A controller box rides on a strap on the back of the forearm. A piece between box and arm must fix the box on the strap and rest softly curved on the skin. Datum: the point on the box's flat floor over the middle of the strap, 17 mm nearer the hand than the floor's own middle; x along the arm toward the hand, z away from it.

- The strap is webbing, 32 mm wide and 1 mm thick. It runs across x, directly under the floor.
- The arm's back is curved across x at about R 45, and its crown lies 8.3 mm below the floor.
- The box has M2 threaded inserts, 3 mm deep, in its floor at x = ±19.5, for M2 x 8 screws from below. No screw may touch the skin.
- The box must not creep along the strap when the arm swings, and must come off for service.
- Sweat, skin contact. 150 a year.

It is a clamp and a pad in one. The strap's channel is 32.1 mm wide but only 0.6 mm deep, so the two screws squeeze the 1 mm webbing by 0.4 mm against the box's floor, and it can't creep.

The block is 46 x 22 mm, just long enough to take a screw beyond each edge of the strap with about 1.3 mm of wall round its head. The heads seat 5 mm below the floor, which puts 3 mm of an M2 x 8 into the insert. They lie more than 1 mm inside the underside, clear of the skin. That underside is hollowed to R 45 over its whole width to follow the arm. Left square, its outer edges would press into the skin and chafe it, so they are rounded to R 0.8 all round. The rounding starts below the screw heads, and of the 1.3 mm of wall there it leaves 0.5 mm at the underside.

A solid block would be heavy for its job, so two pockets, 14 x 17 mm, are sunk under the strap down to a 1.5 mm floor at the crown. Their rims still press the webbing. I print it in PA12: at 150 a year no mould pays, and sweat doesn't harm it.

The model, in CadQuery:

```python
"""Controller saddle. Lies on the back of the arm, and clamps the strap against the controller's floor."""

import cadquery as cq

PLAY = 0.05
STRAP_W, STRAP_T = 32, 1
REST, REST_R, REST_GRIP, REST_SCREWS = (46, 22, 8.3), 45, 5, (-19.5, 19.5)  # the controller's saddle

length, width, height = REST
screws = [(x, 0) for x in REST_SCREWS]

arm = (
    cq.Workplane("YZ", origin=(-length / 2, 0, -height - REST_R))
    .circle(REST_R)
    .extrude(length)
)
strap = (
    cq.Workplane("XY")
    .rect(STRAP_W + 2 * PLAY, 2 * width)
    .extrude(-0.6 * STRAP_T)
)
pockets = (
    cq.Workplane("XY")
    .rarray(STRAP_W / 2, 1, 2, 1)
    .rect(STRAP_W / 2 - 2, width - 5)
    .extrude(1.5 - height)
    .edges("|Z")
    .fillet(2)
)
shanks = cq.Workplane("XY").pushPoints(screws).circle(2.3 / 2).extrude(-REST_GRIP)
heads = (
    cq.Workplane("XY", origin=(0, 0, -REST_GRIP))
    .pushPoints(screws)
    .circle(4.4 / 2)
    .extrude(-height)
)

result = (
    cq.Workplane("XY")
    .rect(length, width)
    .extrude(-height - 2)  # deep enough for the hollow to reach both long edges
    .edges("|Z")
    .fillet(4)
    .cut(arm)
    .faces("<Z")
    .edges()
    .fillet(0.8)  # these edges lie on the skin
    .cut(strap)
    .cut(pockets)
    .cut(shanks)
    .cut(heads)
)
```
